The front guard of a 101 kg patrol robot bolts to the frame at four points, and this part is one of the two lower ones. Taking the bolt's axis as datum, the frame is a steel tube of 20 mm diameter, bent upward to a centreline radius of 40 mm about a point 55 mm behind and 32 mm above the bolt. The guard brings a flat 4 mm tab with a hole for M8; its inner face lies 2 mm outboard of the tube's middle plane. A push on the guard pulls the bolt forward with up to 420 N. It sits low in road spray, and 20 are needed a year.

The part has to join a curved tube to a flat tab, so I make it a flat plate in the tube's middle plane. Its thickness of 4 mm puts one face exactly where the tab lies.

It is laser cut from S235, which welds to the frame and is coated with it. The laser cuts the root to a 50 mm radius, the outside of the bend, so the plate seats without grinding and has about 36 mm of weld along each face.

The hole is 9 mm for the M8 bolt, which leaves play for two welded assemblies to meet. At 420 N the bolt bears on the plate with 420 / (8 × 4) = 13 MPa, so stiffness and weldability set the thickness, not strength. The free corners are rounded by 6 and 9 mm.

CAD program (CadQuery, mm):

```python
"""Lower lug, drawn flat about the bolt's axis: x points forward and y up. Its root follows the frame's bend."""

import cadquery as cq

TUBE_D = 20
TUBE_BEND = 40
RAIL_LOW = 138
POST_X = 505
PLATE_T = 4
BUMPER_FOOT = 146
LOWER_LUG_X = 520

part = (
    cq.Workplane("XY")
    .polyline([(-34, -2), (0, -12), (12, -10), (12, 6), (-6, 26), (-30, 26)])
    .close()
    .extrude(PLATE_T)
    .edges("|Z and <Y")
    .fillet(9)
    .edges("|Z and >X")
    .fillet(6)
)

bend = (
    cq.Workplane("XY")
    .center(POST_X - TUBE_BEND - LOWER_LUG_X, RAIL_LOW + TUBE_BEND - BUMPER_FOOT)
    .circle(TUBE_BEND + TUBE_D / 2)
    .extrude(PLATE_T)
)
bolt_hole = cq.Workplane("XY").circle(9 / 2).extrude(PLATE_T)

result = part.cut(bend).cut(bolt_hole)
```
